One pivot serves both neck and waist of a posable toy figure, so we need 200,000 a year. Take the plane where the upper link rests as datum.

Above it, the upper link has an ABS bearing in two halves: bore 8.4 mm, 6 mm high. Over that there is free space up to 9.6 mm above datum, reaching 10 mm forward of the axis.

Stop ribs stand there from 5 to 8.9 mm up. In the neck their faces lie 2.35 mm behind the axis, 6.6 to 9 mm to either side; the turn must end at 90° each way. In the waist they reach 9.2 mm up and are 6.54 mm to either side, ahead of the axis; the turn ends at 30°.

Below datum, the lower link closes on your part from front and back. It offers a round, dished space 12.4 mm across: 1.1 mm deep at the rim, 1.3 mm at 12.2 mm across, 2.2 mm at 9.6 mm across and 2.4 mm on the axis. Under it is a T-shaped slot for a taper fit, 6 mm wide at the seam and narrowing by 0.6° a side to front and back. The slot is 7.1 mm fore and aft down to 4.3 mm; from there to 6.3 mm it reaches at least 5.7 mm to front and back of the axis.

The joint must stay where it is put, at 20 to 50 mN m. For 10 s it takes 0.45 N m of twist, or 90 N of pull along the axis.

It rubs on ABS for years, so I mould it in acetal, in one piece that torque cannot split.

The journal is 8.2 mm, giving 0.2 mm of play. It is 7.2 mm high over a 6 mm bearing, which leaves 1.2 mm under the top flange for an O-ring of 1.5 mm cord. That 20% squeeze gives the drag and pulls the upper link down on the 12.2 mm collar, so it doesn't rock.

A lug 4.6 mm wide reaches 9 mm forward. Its half width of 2.3 mm meets the neck ribs at 90°, and its front corner the waist ribs at 30°.

The foot is a T, 6 mm wide, with a bar 11 mm long and 2 mm thick. Its flanks run fore and aft, so twist doesn't open the lower link. In a 90 N pull the bar's two ends shear at 90/24 = 3.8 MPa.

A 3 mm bore, widened upward by its draft, keeps the journal's wall near 2.5 mm, so it doesn't sink. The mould parts through the axis.

The model, in FreeCAD:

```python
"""Swivel post. Neck and waist: its foot is keyed in the link below. The O-ring under its top flange presses the link above onto the collar."""

import math
import FreeCAD as App
import Part
from FreeCAD import Vector

DRAFT = 1
CORE_DRAFT = 0.6
SWIVEL_RING = 8
STRETCH = 0.1  # of the O-ring on the journal, in radius
JOURNAL_D = SWIVEL_RING + 2 * STRETCH
JOURNAL_H = 7.2
COLLAR_D, COLLAR_H, THRUST_FALL = 12.2, 2.3, 0.1
POST_TOP, POST_CAP, POST_BORE = 11.6, 2, 3
POST_W, POST_NECK, POST_BAR, POST_FOOT, POST_FLANGE = 6, 7, 11, 4.3, 2  # its T-shaped foot
LUG_R, LUG_W = 9, 4.6


def outline(points, grow=0, z=0):
    """A wire from corners (x, y) or (x, y, radius), listed anticlockwise, and grown all round."""
    corners = [Vector(p[0], p[1], z) for p in points]
    bends = []  # start, middle and end of the arc at each corner
    for point, before, corner, after in zip(points, corners[-1:] + corners, corners, corners[1:] + corners[:1]):
        u, v = (corner - before).normalize(), (after - corner).normalize()
        a, b = u.cross(Vector(0, 0, 1)), v.cross(Vector(0, 0, 1))
        moved = corner + (a + b) * (grow / (1 + a.dot(b)))
        if len(point) > 2:
            radius, half = point[2] + grow, u.getAngle(v) / 2
            setback = radius * math.tan(half)
            middle = moved + (v - u).normalize() * (radius / math.cos(half) - radius)
            bends.append((moved - u * setback, middle, moved + v * setback))
        else:
            bends.append((moved, None, moved))
    edges = []
    for (start, middle, end), following in zip(bends, bends[1:] + bends[:1]):
        if middle is not None:
            edges.append(Part.Arc(start, middle, end).toShape())
        edges.append(Part.LineSegment(end, following[0]).toShape())
    return Part.Wire(edges)


def rectangle(x0, x1, y0, y1):
    return [(x0, y0), (x1, y0), (x1, y1), (x0, y1)]


def taper(length, draft=DRAFT):
    return abs(length) * math.tan(math.radians(draft))


def block(points, root, tip, draft=DRAFT):
    """A rib, pad or pocket along z: the outline holds at its tip, and the draft widens it toward its root."""
    return Part.makeLoft([outline(points, taper(tip - root, draft), root), outline(points, 0, tip)], True, True)


def pin(at, d, root, tip, draft=CORE_DRAFT):
    """A boss, peg or cored hole along z: d holds at its tip, and the draft widens it toward its root."""
    return Part.makeCone(d / 2 + taper(tip - root, draft), d / 2, abs(tip - root),
                         Vector(*at, root), Vector(0, 0, tip - root))


def post_foot(reach, neck=POST_NECK / 2):
    """A T with its bar fore and aft. It is a taper fit in both halves of the lower link, and its flanks lie along their draw, so that twist doesn't prise them apart."""
    front = rectangle(-POST_W / 2, POST_W / 2, -POST_FOOT - POST_FLANGE, -1.6)
    foot = Part.makeLoft([outline(front, -taper(z, CORE_DRAFT), z) for z in (-reach, 0, reach)], True, True)
    for way in (1, -1):
        foot = foot.cut(block(rectangle(-POST_W, POST_W, -POST_FOOT, 0), way * (reach + 1), way * neck, CORE_DRAFT))
    return foot


top = JOURNAL_H + POST_CAP

# collar, journal and top flange; the faces are coned for draft
profile = outline([(0, -COLLAR_H - 0.1), (4.8, -COLLAR_H + 0.1), (COLLAR_D / 2, -1.3),
                   (COLLAR_D / 2, -THRUST_FALL, 0.3), (JOURNAL_D / 2, 0), (JOURNAL_D / 2, JOURNAL_H, 0.4),
                   (POST_TOP / 2, JOURNAL_H + 0.05), (POST_TOP / 2, top - 0.2, 0.6), (0, top)])
face = Part.Face(profile).rotated(Vector(0, 0, 0), Vector(1, 0, 0), 90)
post = face.revolve(Vector(0, 0, 0), Vector(0, 0, 1), 360)

foot = post_foot(POST_BAR / 2).rotated(Vector(0, 0, 0), Vector(1, 0, 0), 90)
post = post.fuse(foot).removeSplitter()

lug = block(rectangle(-LUG_W / 2, LUG_W / 2, -top + 0.25, -JOURNAL_H - 0.15), -4.5, -LUG_R)  # stop lug
post = post.fuse(lug.rotated(Vector(0, 0, 0), Vector(1, 0, 0), -90)).removeSplitter()

post = post.cut(pin((0, 0), POST_BORE, top + 1, -POST_FOOT - POST_FLANGE - 1)).removeSplitter()

result = post
Part.show(result)
```
